The removable nose canopy of a cargo drone is held down on its left side by one M5 × 10 screw, which the crew undoes before every loading. We need the piece inside that joins the canopy to this screw. The screw comes in level from outside, through the flat, upright back of a finger recess, 3 mm thick and 46 mm wide. Measured from the screw's axis and the inner face of that back, the hull's top edge is about 35 mm up. Above it the 1.5 mm ABS canopy begins, with its inner face some 24 mm outboard, leaning in to about 3 mm at 90 mm up. The piece must lift away with the canopy without catching the hull. Suction pulls up with about 120 N; 40 are needed a year.

The canopy's skin and the screw's plane are 24 mm apart at the hull's edge, so the tab has to step inward and then hang down. I print it in PA12: its upper face must follow a doubly curved skin, and 40 a year don't pay for a mould.

The upper block starts 2 mm above the hull's edge and rises 55 mm. It is trimmed to the canopy's inner surface less a 0.1 mm glue line, so the pull spreads over a broad bond. Below it a plate 8 mm thick hangs behind the recess and ends 14 mm under the screw. The tab is 40 mm wide, a little less than the recess.

Threads cut in nylon would wear with daily use. A 6 mm hole through the plate takes a melted-in M5 brass insert, 7 mm long, which the 8 mm plate holds over its full length.

The part in build123d (millimetres):

```python
"""Left canopy tab, in the drone's own frame: x to the right from its centre plane, y aft, z up from the ground.
The screw's axis meets the inner face of the recess's back at (-219, -256, 777)."""

import functools
import math
from build123d import *

BOND = 0.1
WING_Y = 10
WING_Z = 818
NOSE_Y, POD_END = -1390, 1105
POD_ROWS = (
    (NOSE_Y, 0, 645, 645, 645, 0.55, 0.9), (-1375, 38, 644, 618, 674, 0.55, 0.9), (-1310, 101, 641, 568, 718, 0.57, 0.9),
    (-1180, 181, 642, 506, 781, 0.62, 0.9), (-1015, 240, 646, 457, 846, 0.68, 0.9), (-820, 266, 651, 433, 904, 0.75, 0.9),
    (-620, 272, 655, 429, 936, 0.81, 0.9), (-470, 272, 659, 430, 942, 0.86, 0.9), (-320, 269, 662, 433, 936, 0.91, 0.89), (-150, 266, 665, 439, 918, 0.97, 0.89),
    (10, 261, 668, 444, 896, 1, 0.89), (200, 252, 672, 450, 868, 1, 0.86), (450, 237, 679, 459, 880, 1, 0.76),
    (645, 221, 685, 467, 900, 1, 0.68), (850, 190, 685, 478, 900, 1, 0.68), (POD_END, 132, 685, 498, 900, 1, 0.68))
BILGE, DEADRISE = 0.87, 0.06  # the belly's corner, and its rise, as parts of the half width
CANOPY_WALL = 1.5
SEAM_Y = -1190
SEAM_Z = 647
SEAM_ROWS = ((NOSE_Y, SEAM_Z), (SEAM_Y, SEAM_Z), (-1024, 679), (-840, 721), (-592, 769), (-288, 808), (-100, 817), (WING_Y, WING_Z))
CANOPY_END = 260  # the canopy's crown has met the wing before this
RECESS_Y = -256
RECESS_W = 46
RECESS_X = 222
RECESS_SCREW_Z = 777
FLIP = Rot(180, 0, 0)


def blend(rows, at, scale=lambda v: v):
    """The row at that station, on curves that pass through the given rows and never overshoot them."""
    knots, s = [scale(r[0]) for r in rows], scale(at)
    rates = [[(v - u) / (t1 - t0) for u, v in zip(a[1:], b[1:])] for a, b, t0, t1 in zip(rows, rows[1:], knots, knots[1:])]
    slopes = [rates[0], *([2 * p * q / (p + q) if p * q > 0 else 0 for p, q in zip(a, b)] for a, b in zip(rates, rates[1:])), rates[-1]]
    k = min(max(sum(t <= s for t in knots) - 1, 0), len(rows) - 2)
    h = knots[k + 1] - knots[k]
    t = (s - knots[k]) / h
    return [(1 + 2 * t) * (1 - t) ** 2 * a + t * (1 - t) ** 2 * h * p + t * t * (3 - 2 * t) * b + t * t * (t - 1) * h * q for a, b, p, q in zip(rows[k][1:], rows[k + 1][1:], slopes[k], slopes[k + 1])]


def spaced(a, b, count):
    return [a + (b - a) * k / (count - 1) for k in range(count)]


def curve(points):
    return Edge.make_spline([Vector(p) for p in points], parameters=list(range(len(points))))


def lines(*points):
    return [Edge.make_line(a, b) for a, b in zip(points, points[1:])]


def pod_row(y):
    return blend(POD_ROWS, y, lambda v: math.sqrt(max(v - NOSE_Y, 0)))


def pod_point(y, up, t):
    """On the pod's skin, from the chine (t = 0) to the crown or the keel (t = 1)."""
    half, chine, keel, crown, full, shoulder = pod_row(y)
    if up:
        corner, end = Vector(shoulder * half, y, crown), Vector(0, y, crown)
    else:
        corner, end, full = Vector(BILGE * half, y, keel + DEADRISE * half), Vector(0, y, keel), min(full + 0.15, 1)
    start = Vector(half, y, chine)
    return start * (1 - t) ** 3 + (start + (corner - start) * full) * 3 * t * (1 - t) ** 2 + (end + (corner - end) * full) * 3 * t * t * (1 - t) + end * t ** 3


def pod_normal(y, up, t):
    round_it = pod_point(y, up, t + 1e-3) - pod_point(y, up, t - 1e-3)
    return (pod_point(y + 0.05, up, t) - pod_point(y - 0.05, up, t)).cross(round_it).normalized() * (1 if up else -1)


def pod_side(y, up, inset=0.0):
    points = []
    for t in spaced(0, 1, 11):
        point = pod_point(y, up, t)
        outward = (point - Vector(0, y, pod_row(y)[1])).normalized()
        points.append(point - outward * (inset / pod_normal(y, up or t == 0, t).dot(outward)))
    return points


def pod_stations(inset, last):
    return [NOSE_Y + 0.3 + inset + (last - NOSE_Y - 0.3 - inset) * f ** 1.8 for f in spaced(0, 1, 24)]


@functools.cache
def canopy_body(inset=0.0, skirt=0):
    """The pod above its chine; a skirt carries it on downward."""
    wires = []
    for y in pod_stations(inset, CANOPY_END):
        right = pod_side(y, True, inset)
        arch = right + [Vector(-p.X, p.Y, p.Z) for p in right[-2::-1]]
        hem = [arch[k] + Vector(s * skirt / 10, 0, -skirt) for k, s in ((-1, -1), (0, 1)) if skirt]
        wires.append(Wire([curve(arch), *lines(arch[-1], *hem, arch[0])]))
    return Solid.make_loft(wires)


def seam_z(y):
    return blend(SEAM_ROWS, y)[0]


def bored(holes):
    """Cutters for holes given as (place, diameter, depth); a hole runs down the place's Z."""
    return [Solid.make_cylinder(d / 2, depth, Plane(place * FLIP)) for place, d, depth in holes]


SIDES = (Rot(0, 90, 0), Rot(0, -90, 0))
CUP_WALL, TAB_T = 3, 8
LATCH_SCREW = Pos(RECESS_X, RECESS_Y, RECESS_SCREW_Z) * SIDES[0]


@functools.cache
def make_right_canopy_tab():
    """Bonded in the canopy; it hangs behind the back of the finger recess and carries the screw's insert"""
    face = RECESS_X - CUP_WALL
    with BuildPart() as tab:
        with BuildSketch(Plane.XZ.offset(-RECESS_Y)):
            shelf = seam_z(RECESS_Y + RECESS_W / 2) + 2
            Polygon((face - TAB_T, RECESS_SCREW_Z - 14), (face, RECESS_SCREW_Z - 14), (face, shelf), (face + 30, shelf), (face + 30, shelf + 55), (face - TAB_T, shelf + 55), align=None)
        extrude(amount=RECESS_W / 2 - 3, both=True)
        add(canopy_body(CANOPY_WALL + BOND), mode=Mode.INTERSECT)
        add(bored([(LATCH_SCREW * Pos(0, 0, -CUP_WALL), 6, TAB_T)]), mode=Mode.SUBTRACT)
    return tab.part


shape = make_right_canopy_tab()

with BuildPart() as left:
    add(shape.mirror(Plane.YZ))

result = left.part
```
